- Carries the elbow motor of a robotic arm between the two side plates of a link.
- Datum: the motor's axis at its front face.
- Motor: 40 mm gearhead with a centring boss 20 mm across and 2 mm high, and four M3 threads on a 28 mm circle, at 45° to the plates. A 15 mm shaft runs forward from it along the axis.
- Side plates: inner faces 21 mm to either side of the axis, each 30 mm deep. Each has two countersunk M3 holes, 9 mm above and below the axis and 5 mm in front of the motor's face.
- The far plate also has two 3 mm dowels on that line, at ±3.5 mm, which reach 5 mm inward.
- A 2.4 mm lead crosses the link 24.5 mm in front of the motor.
- Load: 5.6 N m of motor torque in a stall, and knocks on the link.
- Quantity: five a year.

A solid bulkhead ties the plates together and holds the motor in one piece. It is milled from 6061 to 42 x 30 x 10 mm, so it fills the link's width and depth and no more.

- **Bore:** 20.05 mm, right through. Its rear end centres the motor's boss, and the 15 mm shaft passes with 2.5 mm all round.
- **Motor screws:** four plain holes on the 28 mm circle. At 5.6 N m each screw takes 5.6 / 0.014 / 4 = 100 N.
- **Thickness:** 10 mm puts the side threads in the middle of the edge, with 3.5 mm of metal on each side.
- **Side threads:** blind M3, ending almost 2 mm short of the motor screws' holes.
- **Dowels:** two blind reamed holes in the far side place the mount, so that its screws only clamp. They are reamed together with the plate, because holes made apart would not match closely enough.

The part in OpenSCAD (millimetres):

```openscad
// Motor mount. The motor's axis is z, its front face lies on z = 10, and the far plate on x = -21.

$fn = 96;
eps = 0.01;

SCREW = 3;
PITCH = 0.5;
CLEARANCE = 3.4;
LEAD_IN = 0.3;
SEAT = 0.01;  // the interference of a bearing ring or a dowel
SLIP = 0.05;

MOTOR_BOSS = 20;
MOTOR_PCD = 28;
MOTOR_PILOT = MOTOR_BOSS + SLIP;
LINK_DEPTH = 30;
PLATE_T = 3;
INNER = 21;  // half the room between the side plates
DOWEL = 3;
DOWEL_L = 8;
MOUNT_T = 10;
MOUNT_SCREW_Y = 9;
MOUNT_DOWEL_Y = 3.5;
SCREW_REACH = 5;

// Blind hole from the origin along +z, with a drilled point.
// The depth is that of the full diameter, or of the thread.
module blind(d, depth, drill, drilled, lead_in = 0) {
    rotate_extrude()
        polygon([
            [0, -eps],
            [d / 2 + lead_in + eps, -eps],
            [d / 2, lead_in],
            [d / 2, depth],
            [drill / 2, depth],
            [drill / 2, drilled],
            [0, drilled + 0.3 * drill]
        ]);
}

// Tapped for a screw that enters by `reach`.
module tapped(reach) {
    depth = reach + 1.5 * PITCH;
    blind(SCREW, depth, SCREW - PITCH, depth + 2 * PITCH);
}

// With a lead-in at its mouth.
module reamed(depth) {
    blind(DOWEL - SEAT, depth, DOWEL - 0.2, depth + 0.6, LEAD_IN);
}

// A bore with a lead-in, through the mount from its front face.
module motor_seat() {
    translate([0, 0, -eps])
        cylinder(d = MOTOR_PILOT, h = MOUNT_T + 2 * eps);
    translate([0, 0, MOUNT_T - LEAD_IN])
        cylinder(r1 = MOTOR_PILOT / 2, r2 = MOTOR_PILOT / 2 + LEAD_IN + eps, h = LEAD_IN + eps);
}

difference() {
    translate([-INNER, -LINK_DEPTH / 2, 0])
        cube([2 * INNER, LINK_DEPTH, MOUNT_T]);

    motor_seat();

    // motor screws
    for (angle = [45 : 90 : 315])
        rotate([0, 0, angle])
            translate([MOTOR_PCD / 2, 0, -eps])
                cylinder(d = CLEARANCE, h = MOUNT_T + 2 * eps);

    // screws through the side plates
    for (side = [1, -1], y = [MOUNT_SCREW_Y, -MOUNT_SCREW_Y])
        translate([side * INNER, y, MOUNT_T / 2])
            rotate([0, -side * 90, 0])
                tapped(SCREW_REACH);

    // dowels in the far plate
    for (y = [MOUNT_DOWEL_Y, -MOUNT_DOWEL_Y])
        translate([-INNER, y, MOUNT_T / 2])
            rotate([0, 90, 0])
                reamed(DOWEL_L - PLATE_T + 0.5);
}
```
